A vacuum beam, 130 x 50 mm in section, needs its two open ends closed and a place there for gauges. Datum: the beam's end face y = 0, with +y into the beam; z from its underside; x from mid-width.

- M5 threads in the beam at x ±59.5, z 8 and 37.5, for socket screws whose heads may not stand out.
- The beam's 5 mm roof has a notch 66.3 wide and 18.15 long, cut 14.2 deep from the top and open to the chamber. Its inner corners and the upright edges of its mouth have a radius of 2.
- Two G1/8 ports open upward from the chamber at x ±25, y 7. Their studs are 8 mm long.
- Slot-8 nuts must slide out past the part, along top slots at x ±49, mouth 8.2, pocket 16.5 wide, 9.7 deep in all.
- A 2 mm rubber cord seals round the chamber and the notch. The chamber reaches x ±52.3 from z 4 to 36.8, and between x ±26.5 it rises to z 45, under the roof. Slots in the beam's sides leave its walls 3 mm thick.
- Vacuum of 30 kPa on about 4,500 mm² within the seal; indoor dust.
- 1,200 a year.

The load is only 0.03 x 4,500 = 135 N, and it presses the cap on, so the screws and ports set the sizes. A plate of 8 mm takes a 5 mm counterbore for the M5 heads and keeps 3 mm beneath them.

The roof is too thin for an 8 mm stud. A tongue 66 mm wide, 18 mm long and 11 mm thick fills the notch and carries both G1/8 ports.

The cord's groove is 2.7 mm wide. It is 1.5 mm deep in the face, which squeezes the cord 25%. Round the tongue it is 1.35 mm deep, and the 0.15 mm play makes up the rest. That groove lies in the tongue's flanks, where a disc cutter reaches it, so I mill the cap from 6061-T6 bar and anodise it.

The notches for the slot nuts are 0.4 mm wider a side than the beam's slots, so that nuts still pass when an extruded slot lies a little off.

The part in build123d (millimetres):

```python
"""End cap. The inner face lies on y = 0 and the tongue points to +y."""

from build123d import *

WIDTH = 130
HEIGHT = 50
CAP_T = 8
CORNER_R = 5
EDGE_R = 0.5
SLOT_SPAN = 98
SLOT_MOUTH = 8.2
SLOT_LIP = 2
SLOT_W = 16.5
SLOT_KNEE = 5
SLOT_DEEP = 9.7
SLOT_R = 1.5
SLOT_PLAY = 0.4  # a cap's notches are so much wider a side, so that the nuts pass them wherever the extruded slots lie
WALL = 3
SHOULDER_T = 3.5
ROOF_T = 5
CHAMBER_X = WIDTH / 2 - SLOT_DEEP - WALL
SHOULDER_Z = HEIGHT - SLOT_DEEP - SHOULDER_T
M5 = dict(d=5, pitch=0.8, core=4.2, clear=5.5)
G18 = dict(d=9.728, pitch=0.907, core=8.8)  # G1/8 to ISO 228-1
CAP_SCREWS = [(sx * 59.5, z) for sx in (-1, 1) for z in (8, 37.5)]
CAP_BORE_D, CAP_BORE_DEEP = 9, 5
CAP_FOOT_R = 1
BREAK = 0.3
TONGUE_W = 66
TONGUE_L = 18
TONGUE_T = 11
TONGUE_R = 2  # the notch keeps its cutter's radius
TONGUE_GAP = 0.15
NOTCH_LEAD = 2  # the notch's mouth is rounded to lead the gasket in
NOTCH_W = TONGUE_W + 2 * TONGUE_GAP
NOTCH_L = TONGUE_L + TONGUE_GAP
PLUGS = [(sx * 25, 7) for sx in (-1, 1)]
GROOVE_W, GROOVE_DEEP = 2.7, 1.5
CORD_X, CORD_LOW, CORD_HIGH = CHAMBER_X + WALL / 2, 2.4, SHOULDER_Z + GROOVE_W / 2
CORD_Z = HEIGHT - ROOF_T / 2
EAR_X, EAR_END = 38, 35.6
CORD_R, EAR_R = 3, 2


def outline(corners):
    """A face from corners (u, v) or (u, v, radius)."""
    with BuildSketch() as sketch:
        with BuildLine():
            Polyline(*[c[:2] for c in corners], close=True)
        make_face()
        for u, v, radius in (c for c in corners if len(c) > 2):
            fillet(sketch.vertices().sort_by_distance((u, v, 0))[0], radius)
    return sketch.sketch


def both_sides(half):
    """The corners of a symmetric outline from those of its right half."""
    return half + [(-c[0], *c[1:]) for c in reversed(half)]


def slot_corners(play=0):
    """Corners of a T-slot (across it, depth, radius), from one side of the mouth round the floor to the other."""
    mouth, pocket, lip = SLOT_MOUTH / 2 + play, SLOT_W / 2 + play, SLOT_LIP - play
    return both_sides([(mouth, 0, EDGE_R), (mouth, lip, EDGE_R), (pocket, lip, SLOT_R), (pocket, SLOT_KNEE, SLOT_R), (mouth, SLOT_DEEP, SLOT_R)])


TOP_SLOT, CAP_SLOT = [[(SLOT_SPAN / 2 + s, HEIGHT - d, r) for s, d, r in slot_corners(play)] for play in (0, SLOT_PLAY)]
CAP_OUTLINE = both_sides([(WIDTH / 2, 0, CAP_FOOT_R), (WIDTH / 2, HEIGHT, CORNER_R), *CAP_SLOT])
FACE_RUN = both_sides([(EAR_END, CORD_Z), (EAR_X, CORD_Z, EAR_R), (EAR_X, CORD_HIGH, CORD_R), (CORD_X, CORD_HIGH, CORD_R), (CORD_X, CORD_LOW, CORD_R)])
DISC_D = 2 * (NOTCH_LEAD + GROOVE_DEEP)
DISC_RUN = both_sides([(NOTCH_W / 2 + NOTCH_LEAD, NOTCH_LEAD), (NOTCH_W / 2 + NOTCH_LEAD, NOTCH_L + NOTCH_LEAD, TONGUE_R + NOTCH_LEAD)])


def line_through(corners):
    """An open line from corners; all but its ends have a radius."""
    with BuildLine() as line:
        FilletPolyline(*[c[:2] for c in corners], radius=[c[2] for c in corners[1:-1]])
    return line.wire()


def band(corners, width):
    """A face of that width along an open line, with round ends."""
    return Face(line_through(corners).offset_2d(width / 2))


with BuildPart() as cap:
    with BuildSketch(Plane.XZ):
        add(outline(CAP_OUTLINE))
    extrude(amount=CAP_T)
    with Locations(*[Pos(x, -CAP_T, z) * Rot(90, 0, 0) for x, z in CAP_SCREWS]):
        CounterBoreHole(M5["clear"] / 2, CAP_BORE_D / 2, CAP_BORE_DEEP, CAP_T + 1)
    chamfer(cap.faces().sort_by(Axis.Y)[0].edges(), BREAK)
    with BuildSketch(Plane.XY.offset(HEIGHT)):
        add(outline(both_sides([(TONGUE_W / 2, 0), (TONGUE_W / 2, TONGUE_L, TONGUE_R)])))
    extrude(amount=-TONGUE_T)
    with BuildSketch(Plane.XZ):
        add(band(FACE_RUN, GROOVE_W))
    extrude(amount=GROOVE_DEEP, mode=Mode.SUBTRACT)
    with BuildSketch(Plane.XY.offset(CORD_Z)):
        add(band(DISC_RUN, DISC_D))
    extrude(amount=GROOVE_W / 2, both=True, mode=Mode.SUBTRACT)
    with Locations(*[(x, y, HEIGHT) for x, y in PLUGS]):  # G1/8 ports for a gauge, a vacuum switch or blow-off air
        Hole(G18["d"] / 2, TONGUE_T + 1)

result = cap.part
```
